- Holds the two rails of a circular camera track 180 mm apart at each joint. Datum: midway between the rails, on the joint, at floor level.
- The rails stand on plastic feet, 50 mm long across the rail, 27 mm wide and 24 mm high. A round saddle, 14 mm across, rises from the top of each foot, 90 mm either side of the datum and 14.25 mm back from the joint.
- The feet of the next section close against this part from the other side. Two level M5 bolts pass through feet and part, 71 mm either side of the datum and 14 mm up, each pulling with about 1,200 N.
- It must stay clear of the floor and of the rails, whose undersides are 30 mm up.
- Indoors, carried about with its section.
- 2,400 a year.

The part has to locate on two upright saddles and also be clamped in an upright joint, so it is an angle: one bend in 1.5 mm mild steel, laser-cut and powder-coated. Because the holes are cut in one flat blank, the gauge comes from the laser and not from assembly.

The top lies on the feet and drops over the saddles by two 14.6 mm holes, with 0.3 mm of play all round. The upright leg hangs in the joint between the feet.

Between the feet that leg is 13 mm deep and ends 12.5 mm above the floor. The bolt holes reach down to 11.25 mm, so they would break out of it. At each end the leg therefore drops to 19 mm as an ear, which leaves nearly 5 mm of steel under the hole and still clears the floor by 6.5 mm.

The model, in CadQuery:

```python
"""Cross tie. An angle whose top drops over two saddles and so sets the gauge; its flange is bolted between the blocks."""

import cadquery as cq

CLEAR = {3: 3.4, 4: 4.5, 5: 5.5, 6: 6.6, 8: 9}
LEAD_IN = 0.5
OUTER_R, INNER_R = 1000, 820
BLOCK_L = 50
BLOCK_W = 27
BLOCK_H = 24
SADDLE_D = 14
TIE_T, TIE_FLANGE, TIE_EAR, TIE_HOLE = 1.5, 13, 19, SADDLE_D + 0.6
TIE_BOLT_X, TIE_BOLT_Z = 19, 14  # the bolt's head and nut bear on the foot blocks, over a rib and the end wall inside them
GAUGE = OUTER_R - INNER_R
END_BLOCK_Y = (BLOCK_W + TIE_T) / 2

top = BLOCK_H + TIE_T
back, face = -TIE_T / 2, TIE_T / 2
bend = TIE_T  # inside radius

# The section of the sheet, with a bend of one thickness inside
tie = (
    cq.Workplane("YZ")
    .moveTo(-BLOCK_W - TIE_T / 2, top)
    .lineTo(face - bend - TIE_T, top)
    .tangentArcPoint((face, top - bend - TIE_T), relative=False)
    .lineTo(face, top - TIE_EAR)
    .lineTo(back, top - TIE_EAR)
    .lineTo(back, BLOCK_H - bend)
    .tangentArcPoint((back - bend, BLOCK_H), relative=False)
    .lineTo(-BLOCK_W - TIE_T / 2, BLOCK_H)
    .close()
    .extrude((GAUGE + BLOCK_L) / 2 - LEAD_IN, both=True)
)

tie = tie.cut(
    cq.Workplane("XY", origin=(0, 0, top - TIE_FLANGE - TIE_EAR))
    .box(GAUGE - BLOCK_L, 2 * TIE_T, TIE_EAR, centered=(True, True, False))
)

tie = (
    tie.copyWorkplane(cq.Workplane("XY", origin=(0, 0, top)))
    .pushPoints([(side * GAUGE / 2, -END_BLOCK_Y) for side in (-1, 1)])
    .hole(TIE_HOLE)
    .copyWorkplane(cq.Workplane("XZ", origin=(0, -BLOCK_W, 0)))
    .pushPoints([(side * (GAUGE / 2 - TIE_BOLT_X), TIE_BOLT_Z) for side in (-1, 1)])
    .hole(CLEAR[5])
)

result = tie
```
